- Body of an air-driven gripper; 500 a year. Datum: centre of the jaw-side face.
- Two 42 mm pistons, 103 mm long, stroke 40 mm, axes 27.5 mm either side and 52.5 mm up. Seal grooves start 45.3 mm from each piston's middle. Air at 6.5 bar enters through end plates, each on seven M5 screws and two 4 mm dowels. O-rings seal them: 46 × 1.5 mm round each cylinder, 5 × 1.5 mm at each air way.
- Below each, a steel slide 96 mm long, 27.93 × 8.93 mm, 13 to 22 mm up, with a 15.6 mm neck. A driver joins it to the piston: 10 mm thick up to 28 mm, then drawn in by a hollow 5 mm radius to 8.2 mm at 30 mm and 8 mm from 31 mm up.
- Central pinion, 23.3 mm over its teeth, 46 to 59 mm up, on an 8 mm pin, meshing with both pistons. A 24 mm cap below it holds the pin's lower end, and a 25 mm circlip holds the cap.
- A 20 × 0.1 mm strip covers each slide.
- Robot side, top or back: two 12 mm sleeves 56 mm apart, M8. Air by G1/8, sealed in the thread, or M5 in the top.
- Switch clamps on the front, held by 6.2 mm wide nuts.
- Chips and dripping coolant.
- Room: 150 × 125 × 90 mm.

Slides and seals both run directly in this part, and a robot carries it, so it is 7075, milled on six sides and hard-anodised, with the cylinders honed afterwards.

At 137 mm long it holds the 96 mm slide plus 40 mm of travel. Cylinders and T-slots run right through, so tools pass from end to end. The section of 110 × 81 mm leaves 6.5 mm outside each cylinder and 7.5 mm above it.

The driver slot narrows to 8.6 mm at the cylinder and ends 24.3 mm from the middle. The seal groove comes no nearer than 25.3 mm. The slot's edge is bevelled for the guide bands.

A 24 mm well from the jaw side takes the pinion and breaks into both cylinders, where only the pistons' waists pass. Air runs in 5 mm galleries drilled from the ends and joined by plugged cross-drillings. Their crossings are beyond a tool's reach and need thermal deburring. A groove 0.3 mm deep sinks each strip below the face.

The model, in CadQuery:

```python
"""Housing."""

import cadquery as cq
from math import radians, tan

DRILL_POINT = 118
CARBIDE_POINT = 140
FLAT_POINT = 180
LEAD_IN = 0.3
HARD_COAT = 0.03  # hard anodising: half grows outward, so a bore or slot closes by this much
STROKE = 40
LENGTH, WIDTH, HEIGHT = 137, 110, 81
END, SIDE = LENGTH / 2, WIDTH / 2
TRACK_Y = 27.5
TRACKS = (-TRACK_Y, TRACK_Y)
TOP_CHAMFER, LOW_CHAMFER, LOW_STEP = 3, 3.2, 0.8
RUNOUT_X, RUNOUT_R, LAND_CHAMFER = 8.5, 4.5, 0.5  # the top chamfers run out beside the middle plugs
LABEL_L = 37
LABEL_W = 11.4
LABEL_Z = 52.5
LABEL_GAP, LABEL_RECESS = 0.2, 0.3
BORE_D, BORE_Z = 42, 52.5  # H8 once anodised and honed
BORE_LEAD, BORE_LEAD_ANGLE = 0.8, 30
END_GROOVE_OD, END_GROOVE_W, RING_DEPTH = 48.6, 2, 1.15  # a little under the ring, which so stays put
GALLERY_SEAT_D = 7.8  # likewise
NECK_W, TEE_W, TEE_LOW, TEE_HIGH = 16, 28, 13, 22  # as milled
GUIDE_LEAD = 0.6
DRIVER_SLOT_W, DRIVER_SLOT_TOP, TIP_SLOT_W = 11, 30, 8.6
TIP_SLOT_TOP = BORE_Z - BORE_D / 2 + 1
SLOT_BEVEL_Z, SLOT_BEVEL = BORE_Z - BORE_D / 2 - 0.2, 0.9  # breaks the slot's edge in the bore
MOUNT_X = 28
MOUNTS = [(-MOUNT_X, 0), (MOUNT_X, 0)]
SLEEVE_D, SLEEVE_DEPTH = 12, 3
# Threads have their length to the tap's tip; core and depth are the tap drill's
MOUNT_THREAD = dict(d=8, pitch=1.25, core=6.8, length=19, depth=36)
MOUNT_BORE_D, MOUNT_BORE_DEPTH = 12, 46
BACK_MOUNT_Z, BACK_THREAD = 28, dict(MOUNT_THREAD, length=16, depth=19.5)
BACK_MOUNTS = [(x, SIDE, BACK_MOUNT_Z) for x, _ in MOUNTS]
PORT_X, OPEN_PORT_Z, CLOSE_Z = 37, 73, 29.5
# G1/8, ISO 228; fittings seal in the thread, as the top chamfer leaves the upper port no face for a ring
PORT_THREAD = dict(d=9.728, pitch=0.907, core=8.8, length=10, depth=11.5)
PORTS = [(PORT_X, -SIDE, OPEN_PORT_Z), (PORT_X, -SIDE, CLOSE_Z)]
GALLERY_D, OPEN_Y, OPEN_Z, CLOSE_Y = 5, 8, 74, 45.5
FEED_X, CROSS_Z = 39, 77
TIE_X, TIE_Z = 38.5, 28  # from the lower port, under the cylinders
GALLERIES = [  # end, y, z, length
    (1, -OPEN_Y, OPEN_Z, END), (-1, OPEN_Y, OPEN_Z, END),
    (1, -CLOSE_Y, CLOSE_Z, END), (-1, -CLOSE_Y, CLOSE_Z, END), (1, CLOSE_Y, CLOSE_Z, END - TIE_X + 2)]
LINK_D, LINK_Z = 2.7, 76  # from the upper port, over the cylinder
CROSS_THREAD = dict(d=5, pitch=0.8, core=4.2, length=7, depth=SIDE + 0.5)
JUNCTION_THREAD = dict(CROSS_THREAD, depth=SIDE - CLOSE_Y + 2)
CROSS_DRILLINGS = [  # x, side, z, thread
    (0, -1, CROSS_Z, CROSS_THREAD), (0, 1, CROSS_Z, CROSS_THREAD),
    (0, -1, CLOSE_Z, JUNCTION_THREAD), (TIE_X, 1, TIE_Z, CROSS_THREAD)]
FEEDS = [  # hose-free M5 ports in the mounting face: opening, closing
    (-FEED_X, OPEN_Y, dict(CROSS_THREAD, length=8, depth=9.5)),
    (FEED_X, 0, dict(CROSS_THREAD, depth=HEIGHT - TIE_Z + 1))]
SLOT_Z, SLOT_W, SLOT_END, ENTRY_START = 14.2, 5, 42, 19
UNDERCUT_W, SLOT_LIP, SLOT_DEPTH = 6.5, 1.5, 5
SCREW_Y, SCREW_LOW, SCREW_MID, SCREW_HIGH = 49, 6.5, 38, 74
PLATE_SCREWS = [(s * y, z) for s, z in ((1, SCREW_LOW), (-1, SCREW_HIGH)) for y in (-SCREW_Y, 0, SCREW_Y)] + [(0, SCREW_MID)]
PLATE_THREAD = dict(d=5, pitch=0.8, core=4.2, length=12, depth=14.5)
PLATE_DOWELS = [(-48.5, 21.5), (48.5, 21.5)]
PLATE_DOWEL_D = 4
PLATE_DOWEL_IN = 6
TIGHT = 0.02
REAM_STOCK, REAM_ROOM = 0.2, 1  # the drill before a reamer is so much smaller, and deeper
STRIP_GROOVE_W = 20.4
STRIP_GROOVE = 0.3
PINION_W = 13
PINION_FLOAT = 0.2
PIN_D = 8
PIN_IN = 10
PIN_TIGHT = 0.03
PINION_Z = BORE_Z - PINION_W / 2
WELL_D, WELL_TOP, MOUTH_D, MOUTH_TOP = 24, PINION_Z + PINION_W + PINION_FLOAT, 25, 5.5
CLIP_GROOVE_D = 26.2
CLIP_GROOVE_W = 1.3
CLIP_Z = 1.8
UP = (0, 0, 1)
DOWN = (0, 0, -1)
FRONT = (0, -1, 0)
BACK = (0, 1, 0)


def point_length(d, angle):
    """Length of a drill's cone."""
    return d / 2 * tan(radians(90 - angle / 2))


def holes(mouths, along, *steps, point=FLAT_POINT, lead=0.0):
    """Tools for a stepped hole at each mouth. A step is (diameter, depth from the mouth)."""
    first = steps[0][0] / 2
    outline, start = [(0, 0)] + [(first + lead, 0)] * bool(lead), lead
    for d, depth in steps:
        outline += [(d / 2, start), (d / 2, depth)]
        start = depth
    outline.append((0, start + point_length(steps[-1][0], point)))
    tool = cq.Workplane("XZ").polyline(outline).close().revolve(360, (0, 0, 0), (0, 1, 0)).val()
    return cq.Workplane("XY").newObject(
        [tool.moved(cq.Location(cq.Plane(mouth, normal=along))) for mouth in mouths])


def tapped(mouths, along, thread, point=DRILL_POINT, lead=0.0):
    return holes(mouths, along, (thread["d"], thread["length"]), (thread["core"], thread["depth"]), point=point, lead=lead)


def reamed(mouths, along, d, depth):
    return holes(mouths, along, (d, depth), (round(d) - REAM_STOCK, depth + REAM_ROOM), point=CARBIDE_POINT, lead=LEAD_IN)


def body_outline():
    """Section (y, z) of the housing."""
    half = [(SIDE - LOW_CHAMFER, 0), (SIDE, LOW_CHAMFER), (SIDE, HEIGHT - TOP_CHAMFER), (SIDE - TOP_CHAMFER, HEIGHT)]
    return half + [(-y, z) for y, z in reversed(half)]


def port_links():
    """Drillings from the floors of the side ports: (mouth, diameter, depth)."""
    floor = PORT_THREAD["depth"] - SIDE
    return [((PORT_X, floor, LINK_Z), LINK_D, -floor - OPEN_Y), ((TIE_X, floor, TIE_Z), CROSS_THREAD["core"], 1 - floor)]


housing = (
    cq.Workplane("YZ")
    .polyline(body_outline()).close()
    .extrude(END, both=True)
    .edges("not |X").chamfer(LEAD_IN)
)

# T-slots, grooves for the strips, and the step at the foot of each lower chamfer
feet = [(y, 0) for y in TRACKS]
tees = [(y, (TEE_LOW + TEE_HIGH) / 2) for y in TRACKS]
for points, width, height in (
        (feet, STRIP_GROOVE_W, 2 * STRIP_GROOVE),
        (feet, NECK_W, 2 * TEE_HIGH),
        (tees, TEE_W, TEE_HIGH - TEE_LOW),
        ([(-SIDE, 0), (SIDE, 0)], 2 * LOW_CHAMFER, 2 * LOW_STEP)):
    housing = housing.cut(cq.Workplane("YZ").pushPoints(points).rect(width, height).extrude(END, both=True))
for end in (-1, 1):
    housing = housing.cut(
        cq.Workplane(cq.Plane((end * END, 0, 0), (0, -end, 0), (-end, 0, 0)))
        .pushPoints(tees)
        .rect(TEE_W + 2 * GUIDE_LEAD, TEE_HIGH - TEE_LOW + 2 * GUIDE_LEAD)
        .extrude(2 * GUIDE_LEAD, taper=45)
    )

# Lands for the middle plugs, where the top chamfers run out
land = [(SIDE, HEIGHT - TOP_CHAMFER), (SIDE, HEIGHT - LAND_CHAMFER), (SIDE - LAND_CHAMFER, HEIGHT)]
land += [(-y, z) for y, z in reversed(land)]
housing = housing.union(cq.Workplane("YZ").polyline(land).close().extrude(RUNOUT_X, both=True))
runout = cq.Solid.makeCone(0, RUNOUT_R, RUNOUT_R, pnt=cq.Vector(0, 0, -RUNOUT_R))
housing = housing.cut(
    cq.Workplane("XY", origin=(0, 0, HEIGHT))
    .rarray(2 * RUNOUT_X, WIDTH + 2 * (RUNOUT_R - TOP_CHAMFER), 2, 2)
    .eachpoint(lambda loc: runout.moved(loc), True)
)

# Cylinders, with lead-ins for the seals and a ring groove in each end face
radius, flare = (BORE_D + HARD_COAT) / 2, BORE_LEAD * tan(radians(BORE_LEAD_ANGLE))
for y in TRACKS:
    housing = housing.cut(
        cq.Workplane("XY", origin=(0, y, BORE_Z))
        .polyline([(-END, 0), (END, 0), (END, radius + flare), (END - BORE_LEAD, radius),
                   (BORE_LEAD - END, radius), (-END, radius + flare)]).close()
        .pushPoints([(x, (END_GROOVE_OD - END_GROOVE_W) / 2) for x in (-END, END)])
        .rect(2 * RING_DEPTH, END_GROOVE_W)
        .revolve(360, (0, 0, 0), (1, 0, 0))
    )

# Slots for the drivers; they end short of the seals' travel, and are bevelled where the guide bands pass
slots = [(0, y) for y in TRACKS]
for width, top in ((DRIVER_SLOT_W, DRIVER_SLOT_TOP), (TIP_SLOT_W, TIP_SLOT_TOP)):
    housing = housing.cut(cq.Workplane("XY").pushPoints(slots).slot2D(STROKE + width, width).extrude(top))
bevel_w = TIP_SLOT_W + 2 * SLOT_BEVEL
housing = housing.cut(
    cq.Workplane(cq.Plane((0, 0, SLOT_BEVEL_Z + SLOT_BEVEL), (1, 0, 0), DOWN))
    .pushPoints(slots)
    .slot2D(STROKE + bevel_w, bevel_w)
    .extrude(2 * SLOT_BEVEL, taper=45)
)

# Well for the pinion, with the pin's seat and the circlip's groove
housing = (
    housing
    .cut(holes([(0, 0, 0)], UP, (MOUTH_D, MOUTH_TOP), (WELL_D, WELL_TOP), lead=LEAD_IN))
    .cut(reamed([(0, 0, WELL_TOP)], UP, PIN_D - PIN_TIGHT, PIN_IN))
    .cut(cq.Workplane("XY", origin=(0, 0, CLIP_Z)).circle(CLIP_GROOVE_D / 2).extrude(CLIP_GROOVE_W))
)

# Mounting holes
housing = (
    housing
    .cut(holes([(x, y, HEIGHT) for x, y in MOUNTS], DOWN, (SLEEVE_D, SLEEVE_DEPTH),
               (MOUNT_THREAD["d"], MOUNT_THREAD["length"]), (MOUNT_THREAD["core"], MOUNT_THREAD["depth"]), lead=LEAD_IN))
    .cut(holes([(x, y, 0) for x, y in MOUNTS], UP, (MOUNT_BORE_D, MOUNT_BORE_DEPTH), lead=LEAD_IN))
    .cut(holes(BACK_MOUNTS, FRONT, (SLEEVE_D, SLEEVE_DEPTH), (BACK_THREAD["d"], BACK_THREAD["length"]),
               (BACK_THREAD["core"], BACK_THREAD["depth"]), point=CARBIDE_POINT, lead=LEAD_IN))
)

# Screws and dowels of the end plates
for end in (-1, 1):
    housing = (
        housing
        .cut(tapped([(end * END, y, z) for y, z in PLATE_SCREWS], (-end, 0, 0), PLATE_THREAD, CARBIDE_POINT))
        .cut(reamed([(end * END, y, z) for y, z in PLATE_DOWELS], (-end, 0, 0), PLATE_DOWEL_D - TIGHT, PLATE_DOWEL_IN))
    )

# Air ways
for end, y, z, length in GALLERIES:
    housing = housing.cut(
        holes([(end * END, y, z)], (-end, 0, 0), (GALLERY_SEAT_D, RING_DEPTH), (GALLERY_D, length), point=DRILL_POINT))
housing = housing.cut(tapped(PORTS, BACK, PORT_THREAD, FLAT_POINT, LEAD_IN))
for mouth, d, depth in port_links():
    housing = housing.cut(holes([mouth], BACK, (d, depth), point=DRILL_POINT))
for x, side, z, thread in CROSS_DRILLINGS:
    housing = housing.cut(tapped([(x, side * SIDE, z)], (0, -side, 0), thread, lead=LEAD_IN))
for x, y, thread in FEEDS:
    housing = housing.cut(tapped([(x, y, HEIGHT)], DOWN, thread, lead=LEAD_IN))

# Sensor slot: open at the left end, and as wide as its undercut at the right
entry_x = (ENTRY_START + SLOT_END) / 2
housing = (
    housing
    .cut(cq.Workplane("XZ", origin=(entry_x, -SIDE, SLOT_Z))
         .slot2D(SLOT_END - ENTRY_START, UNDERCUT_W).extrude(-SLOT_LIP))
    .cut(cq.Workplane("XZ", origin=(entry_x - LENGTH / 2, -SIDE, SLOT_Z))
         .rect(LENGTH, SLOT_W).extrude(-SLOT_LIP))
    .cut(cq.Workplane("XZ", origin=(SLOT_END - END, SLOT_LIP - SIDE, SLOT_Z))
         .slot2D(LENGTH, UNDERCUT_W).extrude(SLOT_LIP - SLOT_DEPTH))
)
for start, end, width in ((-LENGTH, SLOT_END - UNDERCUT_W / 2, SLOT_W), (ENTRY_START, SLOT_END, UNDERCUT_W)):
    housing = housing.cut(
        cq.Workplane(cq.Plane(((start + end) / 2, -SIDE, SLOT_Z), (1, 0, 0), BACK))
        .slot2D(end - start + 2 * LEAD_IN, width + 2 * LEAD_IN)
        .extrude(2 * LEAD_IN, taper=45)
    )

# Recess for the label
housing = housing.cut(
    cq.Workplane("XZ", origin=(0, -SIDE, LABEL_Z))
    .slot2D(LABEL_L + 2 * LABEL_GAP, LABEL_W + 2 * LABEL_GAP)
    .extrude(-LABEL_RECESS)
)

result = housing
```
